- Hinge foot of a camera mast that a farmer folds back by hand.
- Datum: the roof rail's top, z = 0, below the hinge; x points to the rear.
- Mast: a 28 mm tube, reaching 24 mm below its 6 mm hinge bolt, which lies along y at z = 38.
- The mast must come to rest against a stop in two positions: leaning 4.5 degrees forward, and folded to the rear at 2.5 degrees below level.
- Rail: 40 mm wide, centred on x = 80, with a slot for M8 nuts along its middle.
- A roof tube stands at x = −10 and rises to z = 5.
- Load: 50 N sideways at the top, 1.05 m above the hinge. A separate stay holds the mast fore and aft.
- Outdoors; 12 a year.

Hinge, both stops and rail mount must agree with each other, and only twelve are needed, so I mill the foot from one block of 6061-T6.

Two cheeks, 7.7 mm thick and 50 mm high, hold the tube with 0.3 mm of play on each side. 50 N at the top makes 52 N m, which the cheeks take over the 36 mm from the tube's lower end to their top: 1.5 kN at each end.

A wall between the cheeks ties them together and gives both stops. Its front, at x = 15.8, meets the tube's lower end when the mast is up. Its top, at z = 22.2, carries the tube when it is folded. Ahead of the wall the foot is cut right through, so the tube's end can swing.

The front ends at x = −9, 1 mm short of the roof tube. The 10 mm base widens to 90 mm over the rail, for two M8 bolts 64 mm apart.

The part in CadQuery (millimetres):

```python
"""Mast foot. On the first cross rail, with the pivot above its origin. The wall behind the mast stops it upright, and its top carries it folded."""

import math
import cadquery as cq

ROOF_Z = 1160  # underside of the cross rails
RAIL = 40
NOSE_RAIL = -735
RAIL_TOP = ROOF_Z + RAIL
MAST_PIVOT, MAST_LEAN = (-815, 1238), 4.5
MAST_D = 28
MAST_STUB = 24
MAST_FOOT_W, MAST_FOOT_BASE, MAST_FOOT_H, MAST_CHEEK, MAST_CHEEK_REAR, MAST_FOOT_BOLT_Y = 90, 10, 50, 7.7, 40, 32
MAST_PLAY = 0.3  # each side, before the paint; the hinge's lock nut is drawn up until it is gone
MAST_DIP = 2.5  # folded, it lies so far below level, and the robot is 1300 high
CLEAR = {3: 3.4, 4: 4.5, 5: 5.5, 6: 6.6, 8: 9, 10: 11}


def sin(angle):
    return math.sin(math.radians(angle))


def cos(angle):
    return math.cos(math.radians(angle))


def tan(angle):
    return math.tan(math.radians(angle))


def block(x, y, z):
    """A box between two values on each axis."""
    size = (x[1] - x[0], y[1] - y[0], z[1] - z[0])
    return cq.Workplane("XY").box(*size, centered=False).translate((x[0], y[0], z[0]))


MAST_FORK, MAST_PIVOT_H = MAST_D / 2 + MAST_PLAY, MAST_PIVOT[1] - RAIL_TOP
MAST_REST = MAST_PIVOT_H - MAST_D / 2 / cos(MAST_DIP) - MAST_CHEEK_REAR * tan(MAST_DIP)
MAST_RAIL_X = NOSE_RAIL - MAST_PIVOT[0]

front, rear, half = -9, MAST_RAIL_X + RAIL / 2, MAST_FORK + MAST_CHEEK
stop = MAST_D / 2 * cos(MAST_LEAN) + MAST_STUB * sin(MAST_LEAN)

plan = [(front, -half), (MAST_CHEEK_REAR + 4, -half), (rear - 36, -MAST_FOOT_W / 2), (rear, -MAST_FOOT_W / 2)]
base = (
    cq.Workplane("XY")
    .polyline(plan + [(x, -y) for x, y in plan[::-1]])
    .close()
    .extrude(MAST_FOOT_BASE)
)
# the wide end, then the necks, then the front corners
base = base.edges("|Z").filter(lambda e: e.Center().x > rear - 37).fillet(8)
base = base.edges("|Z").filter(lambda e: abs(e.Center().x - MAST_CHEEK_REAR - 4) < 0.1).fillet(9)
base = base.edges("|Z").edges("<X").fillet(2)

cheeks = block((front, MAST_CHEEK_REAR), (-half, half), (0, MAST_FOOT_H)).edges("|Z").fillet(2)
rest = block((front, rear), (-MAST_FORK, MAST_FORK), (MAST_REST, MAST_FOOT_H))
slot = block((2 * front, stop), (-MAST_FORK, MAST_FORK), (0, MAST_FOOT_H)).edges("|Z and >X").fillet(9)

bolt_holes = (
    cq.Workplane("XY")
    .pushPoints([(MAST_RAIL_X, side * MAST_FOOT_BOLT_Y) for side in (-1, 1)])
    .circle(CLEAR[8] / 2)
    .extrude(MAST_FOOT_BASE)
)
pin_hole = cq.Workplane("XZ", origin=(0, 0, MAST_PIVOT_H)).circle(6.1 / 2).extrude(half + 1, both=True)

foot = base.union(cheeks).cut(rest).cut(slot).cut(bolt_holes).cut(pin_hole)

result = foot
```
